- Carries one pole of a 3.7 V drone battery to the circuit board above it: 4.1 A in hover, 8.5 A at peak.
- Datum: the board's underside and the centre of its 1.4 mm solder hole. The board is 0.8 mm thick.
- The battery slides in horizontally toward this part. When it is home, its flat terminal, 4 mm wide, stands 3.65 mm from the hole's centre and spans 4.1 to 11.6 mm below the board.
- The terminal is reached through a window 4 mm wide, from 3.8 to 12.8 mm below the board. The pack can be pushed 0.4 mm too far.
- The tunnel's floor is 14.5 mm below the board. A rib 2.7 mm high stands on it, right behind the hole's line.
- Vibration in flight; frequent battery changes.
- 400,000 a year.

A short finger straight from the board would be too stiff for the 0.4 mm of overtravel. So the strip runs down to near the floor, turns through a U and leans back up at 13° to a rounded nose, about 6 mm below the board. The rib backs the foot of the U, which roughly halves the push's leverage on the solder joint, from 1.2 x 6.1 = 7.3 N mm to about 3.4; it doesn't remove it.

Phosphor bronze combines spring with conductivity. At 0.3 x 3 mm the path has roughly 3 milliohm, so 8.5 A loses about 25 mV. The strip is made bent 0.7 mm further than it sits, which should press with about 1.2 N, enough to keep contact under vibration. Stress in the leaning arm is 1.2 x 7.8/(3 x 0.3²/6) = 210 MPa, a mild load for spring strip. With the pack pushed 0.4 mm too far, the force rises to 1.2 x 1.1/0.7 = 1.9 N and the stress to 330 MPa, which hard-rolled strip still bears, as it yields at about 500 MPa.

Above the nose the end turns away from the terminal, so an arriving pack slides on without catching. The top narrows to a 1.2 mm tail for the hole, and its shoulders meet the board. It is blanked and bent in one die, and gold plated against tarnish.

The part in OpenSCAD (millimetres):

```openscad
// Contact spring. Drawn as it sits; it is bent 0.7 further, and presses with 1.2 N.
//
// The board's underside is at z = 36 and the centre of its hole at x = 0, y = -31; the battery comes from +Y.

$fn = 96;

PLAY = 0.1;
SIDES = [1, -1];
LEDGE_Z = 36;
PACK_FRONT = -28.5;
PACK_WALL = 0.9;  // wall of the battery's case
STRIP_T = 0.3;
CONTACT_W = 3;
CONTACT_TAIL_W = 1.2;
CONTACT_Y = -31;
CONTACT_FOOT = 22.2;
CONTACT_HEEL = 1.75;
CONTACT_TOE = 1.6;
CONTACT_R = 0.6;
CONTACT_LEAN = 13;
CONTACT_BACK = 50;
TERMINAL_Y = PACK_FRONT + PACK_WALL + 2.5 * PLAY;
FLIGHT_BOARD = [29, 55, 0.8];
FLIGHT_TOP = LEDGE_Z + FLIGHT_BOARD[2];

function heading(a, b) = atan2(b[1] - a[1], b[0] - a[0]);
function left(angle) = [-sin(angle), cos(angle)];

// Points of a line beside the path, shift to its left; the path's corners all turn left, with that radius
function beside(path, radius, shift) =
    let (last = len(path) - 1)
    [
        path[0] + shift * left(heading(path[0], path[1])),
        for (i = [1 : last - 1])
            let (
                start = heading(path[i - 1], path[i]),
                turn = heading(path[i], path[i + 1]) - start,
                setback = radius * tan(turn / 2),
                centre = path[i] - setback * [cos(start), sin(start)] + radius * left(start),
                steps = ceil($fn * turn / 360)
            )
            for (k = [0 : steps])
                centre - (radius - shift) * left(start + turn * k / steps),
        path[last] + shift * left(heading(path[last - 1], path[last]))
    ];

// Strip about the centre line path (y, z), bent with that inner radius.
module bent_strip(path, width, radius, thickness = STRIP_T) {
    outer = beside(path, radius + thickness / 2, -thickness / 2);
    inner = beside(path, radius + thickness / 2, thickness / 2);
    rotate([90, 0, 90])
        linear_extrude(height = width, center = true)
            polygon(concat(outer, [for (i = [len(inner) - 1 : -1 : 0]) inner[i]]));
}

// Centre line of a contact spring: from its tail in the flight board down to a U, and up to the nose on the terminal.
function contact_path() =
    let (
        mid_r = CONTACT_R + STRIP_T / 2,
        heel = CONTACT_Y + CONTACT_HEEL,
        lean = CONTACT_LEAN,
        back = CONTACT_BACK - CONTACT_LEAN,
        setback = mid_r * tan(CONTACT_BACK / 2),
        nose_y = TERMINAL_Y - STRIP_T / 2 - mid_r + mid_r * cos(lean) + setback * sin(lean),
        nose_z = CONTACT_FOOT + (nose_y - heel) / tan(lean)
    )
    [
        [CONTACT_Y, FLIGHT_TOP + 0.8],
        [CONTACT_Y, CONTACT_FOOT],
        [heel, CONTACT_FOOT],
        [nose_y, nose_z],
        [nose_y - CONTACT_TOE * sin(back), nose_z + CONTACT_TOE * cos(back)]
    ];

difference() {
    bent_strip(contact_path(), CONTACT_W, CONTACT_R);
    for (side = SIDES)
        translate([side * (CONTACT_TAIL_W / 2 + 1), CONTACT_Y, LEDGE_Z + 1.5])
            cube([2, 2, 3], center = true);
}
```
